The last gear of a welding arm's twist axis turns the tool flange.

- It sits on a hollow spindle of 34.99 mm diameter, with a 5 mm wide key standing 1.2 mm proud.
- It meshes with a hardened pinion: module 1, 17 teeth, 20° pressure angle, 10 mm wide, teeth thinned by 0.005 mm. The centre distance is 35 mm; an eccentric ring round the spindle's bearing shifts it by up to 0.15 mm either way, to set the mesh.
- The gear room is 58 mm in diameter and 11 mm long, and is filled with grease.
- Torque at the spindle is 12 N m rated and 36 N m peak, in both directions, at up to 100 rpm.
- Play between the two gears may not exceed 1.5 arcmin at the spindle.
- Forty are needed a year.

A 35 mm centre distance with a 17-tooth pinion gives 53 teeth and a diameter of 55 mm, which clears the 58 mm room.

At peak, the tooth force is 36 / 0.0265 = 1,360 N. On a 10 mm face that bends the tooth root to about 1,360 / (10 × 1 × 0.41) = 330 MPa, too much for mild steel. I use 42CrMo4, hobbed and hardened, with the flanks skived afterwards to run true within 0.01 mm.

The teeth are thinned by only 0.005 mm. With the pinion's share, that makes 0.01 / 26.5 rad, or 1.3 arcmin, at a true 35 mm. But each 0.01 mm of centre distance or runout changes the play by 2 × tan 20° × 0.01 = 0.0073 mm, or 0.9 arcmin. So the eccentric ring is turned until the play is 1.3 arcmin at the loosest point of the wheel's turn; the wheel's runout then leaves 0.35 at the tightest. The spindle's 0.008 mm of play in its bearing could add as much runout: 0.018 mm in all would swing the play by 1.7 arcmin, and the gears would bind. So before the spindle's screws are tightened in the bearing, it is shifted within that play until the wheel's teeth run true within 0.01 mm in place.

The bore is 0.02 mm under the spindle, so the wheel is pressed on and can't rock on its key. Over the keyway, 6.4 mm of steel remains below the tooth roots.

CAD program (CadQuery, mm):

```python
"""J6 wheel."""

import math
import cadquery as cq

PRESS = 0.02
SEAT_FIT = 0.008  # the spindle's play in its bearing
KEYS = {8: (3, 1.2), 14: (5, 2), 19: (6, 2.5), 22: (6, 2.5), 35: (5, 1.2), 45: (6, 2.5)}  # shaft: width and height of its key
J6_WHEEL = 53
J6_GEAR_W = 10
J6_BACKLASH = 0.005
J6_BEARING = (35, 95, 15)


def polar(r, angle):
    return r * math.cos(math.radians(angle)), r * math.sin(math.radians(angle))


def key(shaft, z0, z1, play=0.0):
    """A parallel key on a shaft, toward +x, or with play its keyway."""
    w, h = KEYS[shaft]
    return cq.Workplane("XY", origin=(0, 0, z0)).box(shaft / 2 + h + 4 * play, w + play, z1 - z0, centered=(False, True, False))


def gear(module, teeth, backlash):
    """A 20 degree involute outline, with a tooth on +x; each flank is drawn as an arc through three of its points, here within 0.007."""
    pitch, base = module * teeth / 2, module * teeth / 2 * math.cos(math.radians(20))
    involute = lambda r: math.tan(a := math.acos(min(base / r, 1))) - a
    half = lambda r: math.degrees((math.pi * module / 2 - backlash) / (2 * pitch) + involute(pitch) - involute(r))
    root, tip, step = pitch - 1.25 * module, pitch + module, 360 / teeth
    outline = cq.Workplane("XY").moveTo(*polar(root, -half(root)))
    for k in range(teeth):
        rise, fall = ([polar(r, k * step + side * half(r)) for r in (root, pitch, tip)] for side in (-1, 1))
        outline = outline.threePointArc(rise[1], rise[2]).lineTo(*fall[2]).threePointArc(fall[1], fall[0])
        if k < teeth - 1:
            outline = outline.lineTo(*polar(root, (k + 1) * step - half(root)))
    return outline.close()


J6_SPINDLE = J6_BEARING[0] - SEAT_FIT


def make_j6_wheel():
    """Its flanks are skived after hardening, to run true within 0.01; the teeth are drawn at their finished thickness, without the stock for that cut."""
    return (
        gear(1, J6_WHEEL, J6_BACKLASH)
        .extrude(J6_GEAR_W)
        .cut(cq.Workplane("XY").circle((J6_SPINDLE - PRESS) / 2).extrude(J6_GEAR_W))
        .cut(key(J6_BEARING[0], 0, J6_GEAR_W, 0.03))
    )


result = make_j6_wheel()
```
